A charging handle swings through 67° and needs one fixed stop for both ends of its stroke. The stop stands on the outside of a 4 mm steel frame plate, 36 mm from the handle's axis.

Taking distances from the plate's outer face, the handle's lever runs between 27 and 32. At rest a straight flank of it lies against the stop; at the end of a pull a rounded heel does. Both are laid out to meet a 12 mm round. A ratchet wheel of 54 mm diameter turns about the same axis between 8.5 and 18.5 from the plate, so there the stop has 9 mm of room toward the axis. A latch pin stands out of the wheel toward the plate, ends 0.5 from it, and sweeps a circle of 21 mm radius about the axis. Behind the plate only a low head fits.

A hard pull puts 1.5 kN on the stop, crosswise, at the lever. It must not work loose over 15,000 charges of several strokes each. 3,000 a year.

This is a short cantilever on thin sheet. The pin itself is easy: 1.5 kN acts 25.5 mm above its foot, and a 12 mm round then sees 225 MPa. The plate is the weak side, because 44 N m would tilt a plain pin in a 4 mm hole.

So the stop has a foot 25 in diameter and 4 thick, which spreads the moment over the plate. It ends well below the ratchet wheel at 8.5, and its edge, 23.5 from the axis, clears the sweep of the wheel's latch pin by 2.5. The pin runs on at 12 mm to the lever's far face at 32, and its 6 mm radius passes the wheel with 3 to spare.

A thread could shake loose under repeated knocks. Instead a 10 mm shank is pressed through the plate and riveted over orbitally, which leaves a head only 1.5 high. That needs a steel that forms cold, so I turn the part from drawn 23MnB4 cold-heading bar and blacken it.

The part in CadQuery (millimetres):

```python
"""Handle stop. It ends the stroke both ways; its foot spreads a full pull on the frame plate."""

import cadquery as cq

FRAME_IN, FRAME_T = 35, 4
FRAME_OUT = FRAME_IN + FRAME_T
HANDLE_LEVER_X = (66, 71)
RIVET_H = 1.5
STOP_D = 12
TIGHT = 0.03


def rivet_end(d, grip, riveted):
    """A shank that is pressed through a plate and riveted over behind it."""
    head = 1.3 * d
    shank = cq.Workplane("XY").circle((d + TIGHT) / 2)
    if riveted:
        return shank.extrude(-grip).faces("<Z").workplane().circle(head / 2).extrude(RIVET_H)
    return shank.extrude(-grip - round(RIVET_H * (head / d) ** 2, 1))


riveted = True

stop = (
    cq.Workplane("XY")
    .circle(25 / 2)
    .extrude(4)
    .faces(">Z")
    .workplane()
    .circle(STOP_D / 2)
    .extrude(HANDLE_LEVER_X[1] - FRAME_OUT - 4)
)

result = stop.union(rivet_end(10, FRAME_T, riveted))
```
